Inside a hardness tester, a spring pushes a bronze shoe against the screw that lifts the stage. This plug closes the spring's hole and is what the spring pushes back on.

- The hole lies across a cast iron guide. Measured from the lifting screw's axis, it has an M14x1 thread from 29 mm out to the guide's face at 36.95 mm.
- The guide then slides into a frame bore of 74 mm, so nothing may stand out of its face.
- The spring is 8 mm across and is held sideways by the shoe. Its end belongs at 31 mm from the axis, where it presses with 50 N. It gains 11 N per millimetre, and the force should be right within 5 N.
- The plug is fitted from outside with a hand tool, before the guide goes into the frame. Thread lock then keeps it from turning.
- Surroundings: oil, indoor air.
- Make 400 a year.

The plug has 36.95 - 31 = 5.95 mm of depth, and it must take a tool without standing out. It is a headless threaded disc 5 mm long. With its inner face at 31 mm, its outer face lies 0.95 mm under the guide's, which a depth gauge can check. A turn moves it 1 mm and changes the force by 11 N, so it has to be set to less than half a turn.

A screwdriver slot, 2 mm wide and 1.5 deep, runs right across the outer face. Under it 2.8 mm of full thread remain, plenty for 50 N. The inner face is plain and flat, since the shoe already centres the spring. A 0.7 mm chamfer on that side helps the fine thread to start.

Free-cutting steel threads cleanly and is parted straight off the bar; only the slot is milled. Blackening is enough against rust in an oiled place.

The part in CadQuery (millimetres):

```python
"""Shoe plug. Screwed in just under the guide's face, it seats the shoe's spring; z = 0 on its inner face, 31 from the lifting screw's axis, and z points outward"""

import cadquery as cq

SHOE_THREAD = (14, 1)
SHOE_PLUG = (31, 5)
SHOE_SLOT = (2, 1.5)

(d, pitch), length, (width, depth) = SHOE_THREAD, SHOE_PLUG[1], SHOE_SLOT

result = (
    cq.Workplane("XY")
    .circle(d / 2)
    .extrude(length)
    .faces("<Z")
    .chamfer(0.7 * pitch)
    .cut(
        cq.Workplane("XY", origin=(0, 0, length - depth))
        .rect(2 * d, width)
        .extrude(depth)
    )
)
```
